An 8 mm spray hose runs up beside a drone's 20 mm round leg to a fitting that sets the hose's axis 20 mm from the leg's. A holder is wanted about 40 mm below that fitting to keep the hose parallel to the leg and stop it from beating against it in the rotor wash. It goes on over the leg's open end before the skid is fitted, has to stay where it is put without screws, and lives in sun and crop chemicals; two per aircraft make 6,000 a year.

With the leg's end open during assembly, the holder can be a closed ring, which can't spring off as an open clip might. It has to grip by its own stretch, so I mould it in TPU.

The leg ring's bore is 19.5 mm at its tight end, 2.5 percent under the tube, and draft opens it slightly toward the other. The eye for the hose is 8 mm, so the hose can be threaded through and still slide as it settles. Both rings have walls of about 2 mm and are 8 mm wide.

The two centres are 20 mm apart, as the fitting sets them. That leaves 6 mm between leg and hose, and a 4 mm web joins the rings across it. All of it draws along one axis: one mould half forms the outside, and core pins form the bores.

The model, in CadQuery:

```python
"""Leg hose clip."""

import math
import cadquery as cq

DRAFT = 1
STRETCH = 0.025  # the leg ring's bore is made so much under the leg
CLIP_W = 8
LEG_HOSE_GAP = 20
LEG_D = 20
BRANCH_HOSE = (8, 6)


def tan(degrees):
    return math.tan(math.radians(degrees))


def boss(d, x=0):
    """A round boss, d across at its foot and narrowing upward."""
    return cq.Workplane("XY", origin=(x, 0, 0)).circle(d / 2).extrude(CLIP_W, taper=DRAFT)


def bore(d, x=0):
    """A round hole, d across at the top and widening downward."""
    return cq.Workplane("XY", origin=(x, 0, 0)).circle(d / 2 + CLIP_W * tan(0.6)).extrude(CLIP_W, taper=0.6)


tube = LEG_D
gap = LEG_HOSE_GAP

web_length = gap - tube / 2
web = (
    cq.Workplane("XY", origin=((tube / 2 + gap) / 2, 0, 0))
    .rect(web_length, 4)
    .workplane(offset=CLIP_W)
    .rect(web_length - 2 * 0.15, 4 - 2 * 0.15)
    .loft(ruled=True)
)

clip = (
    boss(tube + 4.2)
    .union(boss(BRANCH_HOSE[0] + 4.2, gap))
    .union(web)
    .cut(bore(tube * (1 - STRETCH)))
    .cut(bore(BRANCH_HOSE[0], gap))
)

result = clip
```
